A miniature telegraph shows its orders on two small dials, each read through a window in a handle that turns over it. Radii are from the dial's centre, angles from upright.

- Lies in a recess 41.4 mm across and 1.2 mm deep, and should not stand out of it.
- A 5.93 mm spindle turns through the centre; a 10 mm hub covers the middle.
- The window runs from radius 4.6 to 20.3 mm and is 7.8 mm wide at its outer end. A point in it reaches in to radius 17.7 mm and needs a mark to meet.
- Eleven equal orders: the middle one upright, one on each side of it, then four speeds each way. The speeds should stand out as two groups.
- Readable at arm's length; marks must survive wiping.
- 3,000 a year.

Bright lines on black read well, and engraved ones survive wiping. The dial is aluminium 5052 sheet bought black anodised. One laser engraves through the coat to bare metal and cuts the outline, with no coating afterwards.

The disc is 40.9 mm across, 0.5 mm under the recess, and 0.91 mm thick, so it stays below the edge. Its 7 mm hole clears the spindle.

Each order takes 25.5 degrees. That is wide enough at the rim for the dividing lines to fall outside the window, and it leaves a gap at the bottom that separates full ahead from full astern. A triangle at each order's middle comes in to radius 16.8 mm, so its tip shows below the handle's point. A second, inner arc joins each group of four speeds into a band.

The marks are 0.23 mm deep, a quarter of the sheet. Lines are 0.45 mm wide, with a broader border at the edge.

The model, in FreeCAD:

```python
"""Dial."""

import math

import FreeCAD as App
import Part
from FreeCAD import Vector

RECESS_D = 41.4
DIAL_D = RECESS_D - 0.5
DIAL_T, DIAL_HOLE = 0.91, 7
ORDERS, SPEEDS, ORDER_ANGLE = 11, 4, 25.5  # four speeds each way
RING_R, MIDDLE_R, INNER_R = 20, 10.4, 7.1
RING_W = 1  # a broad border, which runs out at the edge
INDEX_R, INDEX_W = 16.8, 4  # each order's triangle
LINE_W, LINE_DEPTH = 0.45, DIAL_T / 4
EDGES = [(i - ORDERS / 2) * ORDER_ANGLE for i in range(ORDERS + 1)]  # of the orders, from upright
BAND_FROM, BAND_TO = EDGES[-SPEEDS - 1], EDGES[-1]  # the ahead and astern bands
ARCS = [(MIDDLE_R, -BAND_TO, BAND_TO), (INNER_R, BAND_FROM, BAND_TO), (INNER_R, -BAND_TO, -BAND_FROM)]
DIVIDERS = [(a, INNER_R if abs(a) in (BAND_FROM, BAND_TO) else MIDDLE_R) for a in EDGES]
INDEXES = [a + ORDER_ANGLE / 2 for a in EDGES[:-1]]


def polar(r, angle):
    """The point at a radius and an angle from upright."""
    a = math.radians(90 + angle)
    return Vector(r * math.cos(a), r * math.sin(a), 0)


def arc_slot(z, r, start, end):
    """A round-ended line along an arc."""
    inner, outer, middle = r - LINE_W / 2, r + LINE_W / 2, (start + end) / 2
    start_tip = polar(r, start) + polar(LINE_W / 2, start - 90)
    end_tip = polar(r, end) + polar(LINE_W / 2, end + 90)
    arcs = [
        Part.Arc(polar(outer, start), polar(outer, middle), polar(outer, end)),
        Part.Arc(polar(outer, end), end_tip, polar(inner, end)),
        Part.Arc(polar(inner, end), polar(inner, middle), polar(inner, start)),
        Part.Arc(polar(inner, start), start_tip, polar(outer, start)),
    ]
    wire = Part.Wire([arc.toShape() for arc in arcs])
    return Part.Face(wire).extrude(Vector(0, 0, LINE_DEPTH)).translated(Vector(0, 0, z))


dial = Part.makeCylinder(DIAL_D / 2, DIAL_T).cut(Part.makeCylinder(DIAL_HOLE / 2, DIAL_T))

floor = DIAL_T - LINE_DEPTH
ring = Part.makeCylinder(RING_R + RING_W / 2, LINE_DEPTH, Vector(0, 0, floor))
ring = ring.cut(Part.makeCylinder(RING_R - RING_W / 2, LINE_DEPTH, Vector(0, 0, floor)))
dial = dial.cut(ring)

for r, start, end in ARCS:
    dial = dial.cut(arc_slot(floor, r, start, end))

for angle, r in DIVIDERS:
    divider = Part.makeBox(LINE_W, RING_R - r, LINE_DEPTH, Vector(-LINE_W / 2, r, floor))
    dial = dial.cut(divider.rotated(Vector(0, 0, 0), Vector(0, 0, 1), angle))

triangle = Part.makePolygon([
    Vector(0, INDEX_R, floor),
    Vector(INDEX_W / 2, RING_R, floor),
    Vector(-INDEX_W / 2, RING_R, floor),
    Vector(0, INDEX_R, floor),
])
index = Part.Face(triangle).extrude(Vector(0, 0, LINE_DEPTH))
for angle in INDEXES:
    dial = dial.cut(index.rotated(Vector(0, 0, 0), Vector(0, 0, 1), angle))

result = dial.removeSplitter()
Part.show(result)
```
